A variable vacuum capacitor shunts each input of an RF matching unit to earth. We need the part that carries it on a sheet-metal wall and returns its current to that wall.

Datum: the wall's outer face, on the capacitor's drive axis.

- The 2 mm wall has a 25 mm opening and four 4.5 mm holes on a 52 mm circle, at 45° to the vertical.
- The capacitor's flange is 62 mm across, with M4 threads in the same pattern. Its face must stand 16.5 mm from the datum, to suit the motor coupling.
- A 24 mm screw housing runs 26 mm back from the flange, through the wall.
- The return current is 387 V / 10.2 ohm = 38 A rms at 13.56 MHz.
- The capacitor weighs 0.8 kg and lies horizontally. Its motor can apply 0.4 N m.
- Clean-room air at 15 to 40 °C; no surface may flake.
- 600 are needed a year.

The part is a mount and a conductor at once. At 13.56 MHz current runs on the surface, so separate posts would squeeze it into a few narrow paths and add inductance. A full ring lets it cross from flange to wall all the way round.

It is turned from aluminium 6061 bar. The outside is 62 mm, flush with the flange, and the thickness is the 16.5 mm that the coupling needs. The 25 mm bore matches the wall's opening and clears the screw housing by 0.5 mm a side. In aluminium the ring weighs 41 cm³ × 2.7 = 110 g; copper would make it 365 g. A conversion coat keeps both faces conductive and cannot peel like paint.

Four 4.5 mm holes on the 52 mm circle let screws pass from the wall straight into the flange, clamping the ring between them. The motor's torque puts only 400 / (4 × 26) = 4 N on each screw.

CAD program (CadQuery, mm):

```python
"""Earth ring. Bolted between wall and load capacitor, it carries the return current on its outside, all the way round the flange."""

import cadquery as cq

CLEAR = {2: 2.4, 2.5: 2.9, 3: 3.4, 4: 4.5, 5: 5.5, 6: 6.6}
CAP_D = 62
CAP_PCD = 52
MOUNT = 15
EARTH_RING_BORE = 25
STRAP = 1.5
EARTH_RING = MOUNT + STRAP


def make_tube(outside, inside, length):
    return cq.Workplane("XY").circle(outside / 2).circle(inside / 2).extrude(length)


spacer = (
    make_tube(CAP_D, EARTH_RING_BORE, EARTH_RING)
    .faces(">Z")
    .workplane(origin=(0, 0, EARTH_RING))
    .polarArray(CAP_PCD / 2, 45, 360, 4)
    .hole(CLEAR[4])
)

result = spacer
```
